- Job: guide one of the two rods of a small screw lift, and stop the lift at the top of its stroke.
- Datum: underside of the deck, a 2 mm steel sheet, and the rod's axis.
- The deck has a 12 mm hole for the rod, and 3.4 mm holes 11.5 mm in front of and behind the axis. The bush hangs below it.
- Rod: hardened and ground steel, 9.96 mm.
- The yoke under the bush starts 57 mm below the datum and must be stopped after rising 38 mm.
- If the motor stalls against this stop, the lift pushes with 2π x 0.46 x 0.55 / 0.002 = 795 N, shared by two bushes.
- Spilled liquid may reach the bore through the deck.
- Two per machine, 1,500 machines: 3,000 a year.

Stopping the yoke after 38 mm puts the lower end 57 - 38 = 19 mm below the deck. That length also guides the rod over nearly twice its diameter, so one plain bush does both jobs.

It is turned from phosphor bronze, which runs well on hardened steel and does not rust when a spill gets in. The bore is 10 mm, for 0.04 mm of play.

The barrel is 16 mm across. Its end ring has π / 4 x (16² - 10²) = 122 mm², so half the stall force presses on it with 398 / 122 = 3.3 MPa.

The flange lies under the deck, so that a yoke driven against the stop presses it home and does not pull on the screws. It is 30 mm across, which leaves 2 mm of metal outside the two M3 threads; they clear the barrel by as much. At 4 mm thick it takes the full reach of an M3 x 6 through the deck, so no nuts are needed.

The part in CadQuery (millimetres):

```python
"""Guide bush."""

import cadquery as cq

PLATE = 2
FLANGE = 18
SHELF_Z = 63
DECK_Z = 140
STROKE = 38
YOKE_Z = SHELF_Z + FLANGE
ROD_D = 10
BUSH_D, BUSH_FLANGE_D, BUSH_FLANGE, BUSH_PCD = 16, 30, 4, 23
BUSH_L = DECK_Z - PLATE - YOKE_Z - STROKE
BUSH_SCREW_D = 3

bush = (
    cq.Workplane("XY")
    .circle(BUSH_FLANGE_D / 2)
    .extrude(-BUSH_FLANGE)
    .union(cq.Workplane("XY").circle(BUSH_D / 2).extrude(-BUSH_L))
    .faces(">Z")
    .workplane(origin=(0, 0, 0))
    .hole(ROD_D)
    .pushPoints([(0, -BUSH_PCD / 2), (0, BUSH_PCD / 2)])
    .hole(BUSH_SCREW_D)
)

result = bush
```
